A hollow sleeve ends in six springy fingers. Your part closes them onto a 20 mm shaft, so that sleeve and shaft turn together at up to 3,600 rpm.

Measured in mm from the sleeve's shoulder, z = 0, outward:
- Fingers: 25.95 outside diameter, z = 0 to 10.
- Shoulder: flat up to 28.8 diameter.
- Dimples in three fingers, 120 degrees apart, at z = 5: each 5.4 wide and 0.8 deep, for the point of an M5 set screw.

The grip must hold 375 N along the shaft at a friction of 0.15. Each pressed finger can take 1,500 N. Nothing may stick out while it turns. Users slacken and tighten it at each shaft change. It works in air at up to 90 °C; nothing limits its outside. We build 300 a year.

Two fingers pressed by screws and a third by reaction give 3 x 1,500 x 0.15 = 675 N, before the loss in bending them. That covers 375 N, so two screws are enough and the ring can stay closed, without a saw cut.

It is turned from 17-4PH, whose threads are less likely than those of 304 to seize on stainless screws at repeated tightening.

The bore of 26 slips over the fingers with 0.025 all round. Chamfers of 0.8 at the bore clear the corner at the sleeve's shoulder. At 10 wide the ring covers the fingers from the shoulder to their tips.

The outside is 44, which makes the wall 9. An M5 x 6 screw standing in its dimple has about 5 of thread engaged and ends almost 4 below the surface. The two radial holes, 120 degrees apart at mid-width, are drilled and tapped in a jig, and countersunk.

The part in build123d (millimetres):

```python
"""Collar."""

from build123d import *

EDGE = 0.5
COLLAR_D = 26
COLLAR_OD = 44
COLLAR_T = 10
COLLAR_EDGE = 0.8
SCREW_D = 5
SCREW_SINK = 6  # countersink
DIMPLE_STEP = 120
DIMPLE_ANGLES = range(0, 360, DIMPLE_STEP)
SCREW_ANGLES = DIMPLE_ANGLES[:2]  # each bends a finger onto the user's shaft


def band(inner_d, outer_d, z, length, mode=Mode.ADD):
    """Half section of a ring, in the open sketch."""
    with Locations((inner_d / 2, z)):
        Rectangle((outer_d - inner_d) / 2, length, align=Align.MIN, mode=mode)


def corners(section, *places):
    """The corners of a half section at these (diameter, z)."""
    return [section.vertices().sort_by_distance((d / 2, z, 0))[0] for d, z in places]


def radial(angle, radius, z=COLLAR_T / 2):
    """A plane that looks outward."""
    return Rot(0, 0, angle) * Pos(radius, 0, z) * Rot(0, 90, 0)


with BuildPart() as collar:
    with BuildSketch(Plane.XZ) as section:
        band(COLLAR_D, COLLAR_OD, 0, COLLAR_T)
        chamfer(corners(section, (COLLAR_OD, 0), (COLLAR_OD, COLLAR_T)), EDGE)
        chamfer(corners(section, (COLLAR_D, 0), (COLLAR_D, COLLAR_T)), COLLAR_EDGE)
    revolve(axis=Axis.Z)
    with Locations(*[radial(angle, COLLAR_OD / 2) for angle in SCREW_ANGLES]):
        CounterSinkHole(SCREW_D / 2, SCREW_SINK / 2, COLLAR_OD / 4, 90)

result = collar.part
```
